- Joins the front chassis box to what stands on it: an electronics tray and the pedestal of a robot arm.
- Datum: x from the robot's middle, y forward from its pivot.
- Below: a flat box top, 260 wide, with M6 threads at x ±114, y 42.5, 292.5 and 422.5. A rubber cable grommet, 46 across, stands at (70, 100).
- Above: a tray of 2 mm sheet, 300 wide, from y 36 to 440.
- Pedestal: centred at (−53, 148), eight M6 screws at (±66, ±42) and (±42, ±66) from there, through the tray. They reach 6 mm below it.
- Eight electronic units, 5.3 kg in all, held through the tray by 18 M4 screws in a given pattern.
- Load: 250 N m of tilt from the pedestal.
- Salt spray. Ten a year.

The plate has to spread the pedestal's tilt to the box's screws and give every screw above it a thread. An 8 mm plate of 6061-T6 does both. It measures 300 by 408 mm.

The eight pedestal screws share 250 N m. With the tilt straight away from it, the worst one pulls 250,000 × 78/24,480 = about 800 N, on 6 mm of M6 thread.

Between the screw rows at y 42.5 and 292.5 the plate bends like a beam. Its weakest section lies where two windows overlap and leave 160 mm of width. There the stress is 125,500/(160 × 8²/6) = 74 MPa, with no help counted from the box or the pedestal's base.

Three windows with 15 mm corners take out about 0.6 kg between the thread patterns. A 56 mm hole clears the grommet. The six M6 screws into the box are countersunk, so the tray lies flat. Two of the countersinks come within 0.4 mm of an M4 thread, at (123, 421) and (−123, 424). That lip may break out in tapping, and its burr must come off before the tray goes on. The countersink narrows with depth: 2 mm down the wall is 2.4 mm thick, and from there the thread holds. The laser cuts the outline, and a jig places the threads.

The model, in build123d:

```python
"""Front deck plate."""

from build123d import *

DOWN = (Align.CENTER, Align.CENTER, Align.MAX)
CUT = Mode.SUBTRACT
X = Vector(1, 0, 0)
Z = Vector(0, 0, 1)
PITCH = {3: 0.5, 4: 0.7, 5: 0.8, 6: 1, 8: 1.25, 10: 1.5, 12: 1.5}  # M12 x 1.5 is a fine thread
CLEAR = {3: 3.4, 4: 4.5, 5: 5.5, 6: 6.6, 8: 9, 10: 11}
SUNK_HEAD = 2.24  # head of an ISO 10642 screw over its thread


def frame(at, z=Z, x=None):
    return Location(Plane(origin=at, x_dir=x, z_dir=z))


def spots(points, z, way=1):
    """Places on a level face, looking up (1) or down (-1)."""
    return [frame((x, y, z), Z * way, X) for x, y in points]


def corners(x, y):
    return [(x, y), (-x, y), (-x, -y), (x, -y)]


def both_sides(points):
    """An outline that is symmetric about x = 0, from its right half."""
    return points + [(-p[0], *p[1:]) for p in reversed(points)]


def outline(points, plane=Plane.XY):
    """A sketch through (x, y) or (x, y, corner radius)."""
    with BuildSketch(plane) as s:
        Polygon(*[p[:2] for p in points], align=None)
        for x, y, r in [p for p in points if len(p) > 2]:
            fillet(s.vertices().sort_by_distance((x, y, 0))[0], r)
    return s.sketch


def slab(w, h, z0, z1, r=0, mode=Mode.ADD, at=(0, 0)):
    points = [(at[0] + x, at[1] + y, r)[:3 if r else 2] for x, y in corners(w / 2, h / 2)]
    extrude(outline(points, Plane.XY.offset(z0)), z1 - z0, dir=Z, mode=mode)


def drill(places, d, depth):
    with Locations(*places):
        Cylinder(d / 2, depth, align=DOWN, mode=CUT)


def tap(places, m, depth, blind=True):
    """Threads at the major diameter; a blind one is drilled 2.5 pitches deeper."""
    drill(places, m, depth)
    if blind:
        drill(places, m - PITCH[m], depth + 2.5 * PITCH[m])


def countersink(places, m, depth):
    """For ISO 10642 heads, flush with the places."""
    drill(places, CLEAR[m], depth)
    with Locations(*places):
        Cone(0, SUNK_HEAD * m / 2, SUNK_HEAD * m / 2, align=DOWN, mode=CUT)


WALL_Z = 35
RIB_Z = (292.5, 422.5)
DECK_SCREW_X = 114
DECK_SCREW_Z = (WALL_Z + 7.5, *RIB_Z)
BOX_CABLE_AT = (-70, 100)
BOX_CABLE_HOLE = 40


def box_cable_hole(end):
    return -end * BOX_CABLE_AT[0], end * BOX_CABLE_AT[1]


ARM_AT = (-53, 148)
DECK_PLATE_T = 8
BAY_HALF = 150
FRONT_BAY = (36, 440)
PEDESTAL_SCREWS = [(x, y) for x, y in corners(66, 42) + corners(42, 66)]
UNITS = {  # width, length, height; places in the front bay; places in the rear bay
    "Servo controller": ((28, 130, 80), [(x, 362) for x in (24, 57, 90, 123)], [(x, -305) for x in (-123, -90, -57, -24, 9)] + [(-8, -170)]),
    "Fuse block": ((40, 110, 36), [(120, 205)], [(51, -305)]),
    "Arm converter": ((44, 130, 100), [(62, 215)], []),
    "Arm controller": ((136, 190, 110), [(-70, 335)], []),
    "Shunt regulator": ((36, 100, 50), [(122, 95)], []),
    "Drive shunt": ((36, 100, 50), [], [(-123, -97)]),
    "Inertial unit": ((36, 60, 22), [], [(-8, -72)]),
    "Computer": ((120, 180, 62), [], [(80, -140)]),
    "Main contactor": ((60, 100, 70), [], [(105, -305)]),
}
STOP_BOARD = (100, 70)
STOP_BOARD_AT = (-90, -188)
STOP_BOARD_HOLES = corners(STOP_BOARD[0] / 2 - 5, STOP_BOARD[1] / 2 - 5)
CHEEK_X = 140
CHEEK_T = 15
CHEEK_Y = (-478, -410)
CHEEK_FEET = [(s * (CHEEK_X + CHEEK_T / 2), y) for s in (1, -1) for y in (CHEEK_Y[0] + 11, CHEEK_Y[1] - 11)]
BRACE_T = 10
BRACE_Y = (-446, -285)
BRACE_X = CHEEK_X + CHEEK_T + BRACE_T / 2
BRACE_FEET = [(s * BRACE_X, y) for s in (1, -1) for y in (CHEEK_Y[1] + 15, BRACE_Y[1] - 13)]


def moved(points, at):
    return [(x + at[0], y + at[1]) for x, y in points]


def unit_holes(size):
    w, length, _ = size
    return corners(w / 2 - 15, length / 2 - 6) if w > 100 else [(0, s * (length / 2 - 6)) for s in (1, -1)]


def floor_threads(end):
    """The tapped holes of a deck plate, by size; end is 1 at the front and -1 at the rear."""
    threads = {4: [h for size, *bays in UNITS.values() for at in bays[end < 0] for h in moved(unit_holes(size), at)]}
    return threads | ({6: moved(PEDESTAL_SCREWS, ARM_AT)} if end > 0 else {3: moved(STOP_BOARD_HOLES, STOP_BOARD_AT)})


def deck_screws(end):
    return [(s * DECK_SCREW_X, end * y) for s in (1, -1) for y in DECK_SCREW_Z]


end = 1
side = [(BAY_HALF, 32, 8), (BAY_HALF, FRONT_BAY[1], 8)]
windows = [(190, 90, 0, 362), (80, 80, *ARM_AT), (60, 90, 80, 212)]

with BuildPart() as p:
    extrude(outline(both_sides(side)), DECK_PLATE_T, dir=Z)
    for w, length, *at in windows:
        slab(w, length, 0, DECK_PLATE_T, 15, CUT, at)
    drill(spots([box_cable_hole(end)], DECK_PLATE_T), BOX_CABLE_HOLE + 16, DECK_PLATE_T)
    countersink(spots(deck_screws(end), DECK_PLATE_T), 6, DECK_PLATE_T)
    for m, points in floor_threads(end).items():
        tap(spots(points, DECK_PLATE_T), m, DECK_PLATE_T, False)
    if end < 0:
        countersink(spots(CHEEK_FEET, 0, -1), 8, DECK_PLATE_T)
        countersink(spots(BRACE_FEET, 0, -1), 6, DECK_PLATE_T)

result = p.part
```
